This deck carries a drone's flight electronics above its live 44 V power board. Datum: the middle of the four M3 standoffs that hold it, at x ±53, y ±36 mm, with x forward.

On top go an autopilot of 75 g on four M3 rubber mounts, 68 x 30 mm apart, centred at x 2; a receiver (44 x 30 mm, 22 g) at (-86, 22); a radio (48 x 30 mm, 40 g) at (-86, -22); and an airspeed sensor (24 x 14 mm, 5 g) at (-24, -33).

The motor plugs below, at x 12 and 22, y ±31, must be reached from above. Two 6.5 mm battery leads rise at x 51, y ±7. Small leads rise near x -50, within 17 mm of the middle.

There is room from x -120 to 70 and 50 mm to each side. Flight loads reach 3 g. We build 40 a year.

A flat plate does this job, and it should not conduct, because it lies over open 44 V plugs. I rout it from 2 mm phenolic laminate. An aluminium sheet would need insulating, and the outline needs no tooling.

The plate is 172 x 84 mm and runs from x -114 to 58. The receiver and radio overhang the rear standoffs by 33 mm at their middles. Their 62 g weigh 0.6 N, or under 2 N at 3 g, which 2 mm carries easily.

The cut-outs follow the leads. A notch 28 mm long and 21 mm deep in each side opens over the motor plugs. A notch 26 mm wide in the front edge passes the battery leads, and a 14 x 44 mm slot at x -50 passes the small ones. The side notches stop at y 21, clear of the autopilot's holes at y 15. All eight screw holes are 3.4 mm. A 40 x 18 mm window lies under the autopilot.

The part in CadQuery (millimetres):

```python
"""Avionics deck.

The origin is the middle of the plate's underside, 28 mm aft of the standoffs' middle.
The constants ending in _X run from the aircraft's own datum, 50 mm forward of the standoffs' middle.
"""

import cadquery as cq

BOARD_X = -50
BOARD_PITCH = (106, 72)
DECK, DECK_X = (172, 84, 2), -78
DECK_NOTCH, DECK_NOTCH_X, DECK_SLOT_X = (28, 21), -33, -100  # over the lift motors' plugs, and for the small leads
PILOT_X = -48
PILOT_PITCH = (68, 30)


def around(middle, size):
    return middle - size / 2, middle + size / 2


def corners(pitch, x=0.0, y=0.0):
    return [(x + i * pitch[0] / 2, y + j * pitch[1] / 2) for i in (1, -1) for j in (1, -1)]


def rounded_plate(width, height, radius, x=0.0, y=0.0):
    return (
        cq.Workplane("XY")
        .center(x, y)
        .rect(width, height)
        .extrude(DECK[2])
        .edges("|Z")
        .fillet(radius)
    )


deck = (
    rounded_plate(DECK[0], DECK[1], 5)
    .faces(">Z")
    .workplane(origin=(0, 0, 0))
    .pushPoints(corners(BOARD_PITCH, BOARD_X - DECK_X) + corners(PILOT_PITCH, PILOT_X - DECK_X))
    .hole(2 * 1.7)
    .cut(rounded_plate(40, 18, 6, PILOT_X - DECK_X))
    .cut(rounded_plate(14, 44, 6, DECK_SLOT_X - DECK_X))
)
for y in around(0, DECK[1]):
    deck = deck.cut(rounded_plate(DECK_NOTCH[0], 2 * DECK_NOTCH[1], 4, DECK_NOTCH_X - DECK_X, y))
deck = deck.cut(rounded_plate(28, 26, 5, DECK[0] / 2))  # for the battery's leads

result = deck
```
